A driverless factory cart brushes along steel racks and door frames at up to 38 m/min, and something replaceable has to take the rubbing on each side. It mounts on a flat, painted 3 mm steel side plate that has five M6 threads in a level row 240 mm above the floor, at 0, ±320 and ±640 mm from the cart's middle. The drive wheel, at the middle, stands 20 mm out from the plate and must not be the first thing to catch; its tread can rise to 216 mm above the floor if a bump stop is lost. Nothing may stand more than 30 mm out from the plate, and no screw may touch a rack. The cart runs both ways, indoors, at 5 to 40 °C. Sixty are needed a year.

Phenolic laminate is hard, slides on steel and can be cut without a mould, so each strip is sawn from plate and finished on a router.

- **Section:** 40 x 25 mm. The thickness puts the face 5 mm outside the wheel and within the 30 mm allowed. A 20 mm strip would only be level with the wheel: the wheel would rub a rack together with the new strip, and stand proud of a worn one. The lower edge lies at 220 mm, 4 mm above the highest tread.
- **Ends:** over the last 110 mm the thickness falls from 25 to 6 mm, so a door frame is led on to the strip in either direction of travel.
- **Length:** 1,380 mm, which carries the tapers past the outer screws.
- **Screws:** 13 mm counterbores sink the M6 heads. The three middle seats are 10 mm above the back, which leaves the heads 7.4 mm below the face. The outer two lie in the taper, where only about 15 mm of thickness is left, so their seats are at 4 mm. That leaves the heads' outer edges about 2.3 mm below the slope, so they are the first to show as the strip wears. In a 20 mm strip with the same seats and tips they would lie only about 0.2 mm below it, and that much wear would let a screw touch a rack. The strip is changed before its ends have lost 2 mm or its face 4 mm, while the face still lies 1 mm outside the wheel.

The part in CadQuery (millimetres):

```python
"""Rub strip.

The origin is on the back at the middle screw, 240 mm above the floor; X runs along the cart, Y up and Z out from the side plate.
"""

import cadquery as cq

CLEAR = {3: 3.4, 4: 4.5, 5: 5.5, 6: 6.6, 8: 9, 10: 11}  # clearance holes by thread
STRIP_L = 1380
STRIP_H = 40
STRIP_T = 25  # the wheel stands 20 mm out from the side plate
STRIP_TAPER, STRIP_TIP, STRIP_PITCH, STRIP_CBORE = 110, 6, 320, 13
STRIP_SEATS = [(k * STRIP_PITCH, 4 if abs(k) == 2 else 10) for k in range(-2, 3)]  # x, height of the washer's seat

end, full = STRIP_L / 2, STRIP_L / 2 - STRIP_TAPER
strip = (
    cq.Workplane("XZ")
    .polyline([(-end, 0), (end, 0), (end, STRIP_TIP), (full, STRIP_T), (-full, STRIP_T), (-end, STRIP_TIP)])
    .close()
    .extrude(STRIP_H / 2, both=True)
)
for x, seat in STRIP_SEATS:
    strip = (
        strip.copyWorkplane(cq.Workplane("XY", origin=(x, 0, STRIP_T)))
        .pushPoints([(0, 0)])
        .cboreHole(CLEAR[6], STRIP_CBORE, STRIP_T - seat)
    )

result = strip
```
